- Lies between a worn metal frame and the wearer's back, held on the upper plate by hook-and-loop tape, and comes off for washing.
- Datum: heights from the belt's lower edge at its middle setting, widths about the spine.
- Upper frame: a flat plate 289 wide at heights 327 to 441, with a 140 wide yoke up to 462. Three windows take 10,500 mm² out of it. Screw heads stand up to 2.8 mm proud of it, and the ends of the four shoulder-strap screws 3.5 mm.
- Below it two posts, 170 over their outer faces, lead 41 mm forward between heights 292 and 147. They end behind a waist plate whose top is at 174, and which is 210 wide up to 148.
- In front of the waist plate lies the hip belt, 8 mm thick with its pad. Its top is at 130, and can be set up to 50 higher or lower for other backs. At height 115, two screw heads in line with the posts stand 2.2 mm proud of the plate.
- Load: the raised arms tip the frame forward and press it on the upper back with about 120 N.
- Sweat, and hours of wear.
- 600 a year.

The pad has to hide the screws and spread the push. Foam 10 mm thick, faced with cloth, stands well over the 3.5 mm screw ends and is soft enough to follow the frame's two shallow bends. It can therefore be cut flat with a steel-rule die, and a shaped moulding would not earn its tool at 600 a year.

The flat piece is about 416 mm long and starts level with the yoke's top. For the first 142 mm it is 270 wide, which covers the plate's full height to within 10 mm of its ends. Plate and yoke, less the windows, back it with some 23,000 mm², so the 120 N there comes to about 5 kPa.

Below, it narrows to 210, the width of the waist plate, and ends at height 54. With the belt at its lowest setting, a pad that ended at height 134 would leave 54 mm of waist plate bare, with two screw heads on it. One only as wide as the posts, 170, would leave some 20 mm of the plate bare on each side. The pad's loose end lies over the belt at every setting: by 26 mm at the lowest, so that its rounded corners leave no metal bare either, by 76 at the middle one and by 126 at the highest. The model shows it at the middle one, where it stands 11 mm off the waist plate: 8 for the belt, and 3 because the belt curves forward behind the pad's edges. The four corners are rounded to 25 mm so that they don't curl or dig in.

The model, in CadQuery:

```python
"""Back pad, bent as it is worn.

The origin is in the middle of the top edge, at height 462, and at half the thickness.
x runs down the back, y across it and z toward the wearer.
"""

import math
import cadquery as cq

BACK_PAD_T = 10
BACK_PAD_CORNER = 25
# (length, end width) for a straight, (angle, radius, end width) for a bend
BACK_PAD = [(0, 270), (142, 270), (20, 60, 230), (129, 210), (-20, 60, 210), (100, 210)]  # the last straight lies over the hip belt, here at its middle setting


def straight(place, length, width, end, thickness):
    """A flat leg that starts at place and tapers from width to end."""
    return (
        cq.Workplane(cq.Plane(place))
        .workplane(offset=-thickness / 2)
        .polyline([(0, -width / 2), (0, width / 2), (length, end / 2), (length, -end / 2)])
        .close()
        .extrude(thickness)
    )


def bend(places, width, end, thickness):
    """A bent leg, lofted through the cross sections at places."""
    sections = []
    for k, place in enumerate(places):
        y = (width + k / (len(places) - 1) * (end - width)) / 2
        z = thickness / 2
        corners = [cq.Vector(0, -y, -z), cq.Vector(0, y, -z), cq.Vector(0, y, z), cq.Vector(0, -y, z)]
        sections.append(cq.Wire.makePolygon(corners, close=True).moved(place))
    return cq.Workplane(obj=cq.Solid.makeLoft(sections))


thickness = BACK_PAD_T
corner = BACK_PAD_CORNER

strip = cq.Workplane("XY")
place, width = cq.Location(), BACK_PAD[0][1]
for leg in BACK_PAD[1:]:
    end = leg[-1]
    if len(leg) == 2:
        strip = strip.union(straight(place, leg[0], width, end, thickness))
        place = place * cq.Location(cq.Vector(leg[0], 0, 0))
    else:
        angle, radius, _ = leg
        rise = math.copysign(radius + thickness / 2, angle)
        steps = 4 + abs(angle) // 15
        places = [
            place
            * cq.Location(cq.Vector(0, 0, rise))
            * cq.Location(cq.Vector(0, 0, 0), cq.Vector(0, 1, 0), -angle * i / steps)
            * cq.Location(cq.Vector(0, 0, -rise))
            for i in range(steps + 1)
        ]
        strip = strip.union(bend(places, width, end, thickness))
        place = places[-1]
    width = end

result = strip.faces("<X or >X").edges("|Z").fillet(corner)
```
